Between a robot's tool adapter and a bought adhesive metering head goes one more piece, which brings their two bolt patterns together.

Measured from the common axis:
- Adapter: four M10 threads on a 120 mm circle, at 45° to the sides. Two 8 mm dowels stand 10 mm out of its face, on a 160 mm circle at 30° and 210°. Its corners are cut off 95 mm from the axis, so a screwdriver can pass behind.
- Head: a 200 mm square back with four M10 threads, 20 mm deep, on a 246 mm circle at 45°, and two 8 mm dowel holes on a 170 mm circle at 90° and 270°.
- The head weighs 40 kg, and the joint can twist it with 1,000 N m at its peak. The nozzle must return to its place after the head has been off.
- The head may stand at most 35 mm in front of the adapter.
- 1,000 a year.

The inner screws must go in from the front, before the head, and the outer ones from behind, past the adapter's cut corners. One plate does both if the inner heads are sunk.

That sets the thickness at 28 mm. The M10 heads lie in pockets 12 mm deep, 2 mm below the face, with 16 mm of metal under them. The outer screws pass through the full 28 mm into the head. The plate is 200 mm square, like the head's back, so its corners support the outer screws.

6061-T6 keeps it at 3 kg and mills quickly from plate in three set-ups, one for each face and one for an edge.

Dowels bring the nozzle back to its place. The two behind slip into 8.02 mm holes, and two in front are held tight. The rear pair could carry the twist alone: 1,000 / (2 × 0.08) = 6.3 kN each, or 124 MPa of shear. An M6 thread in one edge takes equipment. Anodising protects the faces.

CAD program (build123d, mm):

```python
"""Carrier plate. z = 0 is the rear face of the adapter, which is 22 thick, so the plate lies from z = 22 to 50.
z looks toward the head, and angles count from x toward y."""

import math
from dataclasses import dataclass, replace
from build123d import *

PITCH = {3: 0.5, 4: 0.7, 5: 0.8, 6: 1, 8: 1.25, 10: 1.5, 12: 1.75, 16: 2, 24: 3}
CLEARANCE = {3: 3.4, 4: 4.5, 5: 5.5, 6: 6.6, 8: 9, 10: 11, 12: 13.5, 16: 17.5}
X, Y, Z = Vector(1, 0, 0), Vector(0, 1, 0), Vector(0, 0, 1)
TOOL_DOWEL = (8, 20)
ADAPTER_SIZE, ADAPTER_T, CARRIER_T = 200, 22, 28
HEAD_X = ADAPTER_T + CARRIER_T


def polar(radius, angle):
    return radius * math.cos(math.radians(angle)), radius * math.sin(math.radians(angle))


def on(way, x=0, y=0, z=0):
    """The plane through a point that looks along way."""
    return Plane((x, y, z), x_dir=Y if abs(way.X) > 1e-6 else X, z_dir=way)


def ring(at, circle, count, first=None):
    """Points on a bolt circle."""
    first = 180 / count if first is None else first
    return [at.from_local_coords((*polar(circle / 2, first + k * 360 / count), 0)) for k in range(count)]


def outline(points):
    """A face through corners (u, v), or (u, v, radius) where they are rounded."""
    spots, runs = [Vector(*p[:2]) for p in points], []
    for k, corner in enumerate(spots):
        radius = points[k][2] if len(points[k]) > 2 else 0
        if radius:
            a, b = (spots[k - 1] - corner).normalized(), (spots[(k + 1) % len(spots)] - corner).normalized()
            half = math.acos(a.dot(b)) / 2
            leg = radius / math.tan(half)
            runs.append([corner + a * leg, corner + (a + b).normalized() * (radius / math.sin(half) - radius), corner + b * leg])
        else:
            runs.append([corner])
    edges = []
    for run, following in zip(runs, runs[1:] + runs[:1]):
        if len(run) == 3:
            edges.append(Edge.make_three_point_arc(*run))
        edges.append(Edge.make_line(run[-1], following[0]))
    return Face(Wire(edges))


def oblong(u0, u1, v0, v1, radius=0):
    return [(u0, v0, radius), (u1, v0, radius), (u1, v1, radius), (u0, v1, radius)]


def centred_oblong(length, width, radius=0):
    return oblong(-length / 2, length / 2, -width / 2, width / 2, radius)


def square(size, radius):
    return centred_oblong(size, size, radius)


def turned(profile, at=Plane.XY):
    """A profile (radius, height) revolved about the plane's normal."""
    with BuildPart() as solid:
        revolve(Plane.XZ * outline(profile), Axis.Z)
    return at * solid.part.solid()


@dataclass
class Holes:
    """Holes that enter at the points and go in against way: drilled through, tapped, reamed, or spot-faced from above the points."""
    name: str
    way: Vector
    points: list
    d: float
    depth: float
    kind: str = "through"
    pitch: float = 0
    point: float = 140
    run_out: float = 3  # pitches of plain hole under a thread

    @property
    def drill(self):
        return {"tapped": round(self.d - self.pitch + 0.01, 1), "reamed": round(self.d - (0.1 if self.d < 13 else 0.5), 1)}.get(self.kind, self.d)

    @property
    def drill_depth(self):
        """To the drill's tip."""
        return round(self.depth + {"tapped": self.run_out * self.pitch, "reamed": 2}.get(self.kind, 0.5) + self.cone, 1)

    @property
    def cone(self):
        return self.drill / 2 / math.tan(math.radians(self.point / 2))

    def cutters(self):
        r, core, tip = self.d / 2, self.drill / 2, self.drill_depth
        if self.kind == "spot":
            profile = oblong(0, r, 0, self.depth)
        elif self.kind == "through":
            profile = oblong(0, r, -self.depth - 0.4, 0.5)
        elif self.kind == "reamed":
            profile = [(0, -tip), *[(core, self.cone - tip)] * (r - core > 0.1), (r, self.cone - tip), (r, 0.5), (0, 0.5)]
        else:
            profile = [(0, -tip), (core, self.cone - tip), (core, -self.depth), (r, -self.depth), (r, 0.5), (0, 0.5)]
        cutter = turned(profile)
        return [Plane(p, z_dir=self.way) * cutter for p in self.points]


@dataclass
class Screws:
    """Socket cap screws of class 12.9, set with thread locker. The points lie in the joint face, and the heads stand grip above it along way."""
    name: str
    way: Vector
    points: list
    m: int
    length: int
    grip: float

    def moved(self, at):
        return replace(self, way=at.from_local_coords(self.way) - at.origin, points=[at.from_local_coords(p) for p in self.points])

    @property
    def heads(self):
        return [Vector(p) + self.way * self.grip for p in self.points]

    @property
    def tapped(self):
        return Holes(self.name, self.way, self.points, self.m, self.length - self.grip + 2 * PITCH[self.m], "tapped", PITCH[self.m])

    @property
    def clear(self):
        return Holes(self.name, self.way, self.heads, CLEARANCE[self.m], self.grip)

    @property
    def clear_from_joint(self):
        return Holes(self.name, -self.way, self.points, CLEARANCE[self.m], self.grip)

    def spot(self, height):
        return Holes(self.name, self.way, self.heads, math.ceil(1.5 * self.m + 2), height, "spot")


def machine(features):
    """Cuts the features from the part that is being built."""
    passes = []  # cutters that lie apart are taken together
    for cutter in (cutter for feature in features for cutter in feature.cutters()):
        box = cutter.bounding_box(optimal=False)
        free = next((cuts for cuts in passes if all(max(*(box.min - other.max), *(other.min - box.max)) > 0.1 for _, other in cuts)), None)
        if free is None:
            passes.append(free := [])
        free.append((cutter, box))
    for cuts in passes:
        add([cutter for cutter, _ in cuts], mode=Mode.SUBTRACT, clean=False)


def dowel_holes(way, points, dowel, slip=False, play=0.02):
    """For half a dowel each: tight in the piece that keeps it, a slip fit in the other, or without play a push fit, H7 on m6."""
    return Holes("dowels", way, points, dowel[0] + play * slip, dowel[1] / 2 + slip, "reamed")


CARRIER_PLATE_SCREWS = Screws("carrier plate screws", Z, ring(on(Z, z=ADAPTER_T), 120, 4), 10, 35, 16)
HEAD_SCREWS = Screws("head screws", -Z, ring(on(Z, z=HEAD_X), 246, 4), 10, 45, CARRIER_T)
ADAPTER_DOWELS = ring(on(Z, z=ADAPTER_T), 160, 2, 30)
HEAD_DOWELS = ring(on(Z, z=HEAD_X), 170, 2, 90)
CARRIER_OUTLINE = square(ADAPTER_SIZE, 4)
CARRIER_HOLES = [CARRIER_PLATE_SCREWS.spot(CARRIER_T - CARRIER_PLATE_SCREWS.grip + 1), CARRIER_PLATE_SCREWS.clear, HEAD_SCREWS.clear_from_joint,
                 dowel_holes(Z, HEAD_DOWELS, TOOL_DOWEL), dowel_holes(-Z, ADAPTER_DOWELS, TOOL_DOWEL, slip=True)]
ADAPTER_EDGE_THREAD, CARRIER_EDGE_THREAD = (Holes("equipment thread", X, [(ADAPTER_SIZE / 2, 0, z + 13)], 6, 14, "tapped", PITCH[6]) for z in (0, ADAPTER_T))

with BuildPart() as plate:
    extrude(Plane.XY.offset(ADAPTER_T) * outline(CARRIER_OUTLINE), CARRIER_T)
    machine([*CARRIER_HOLES, CARRIER_EDGE_THREAD])

result = plate.part
```
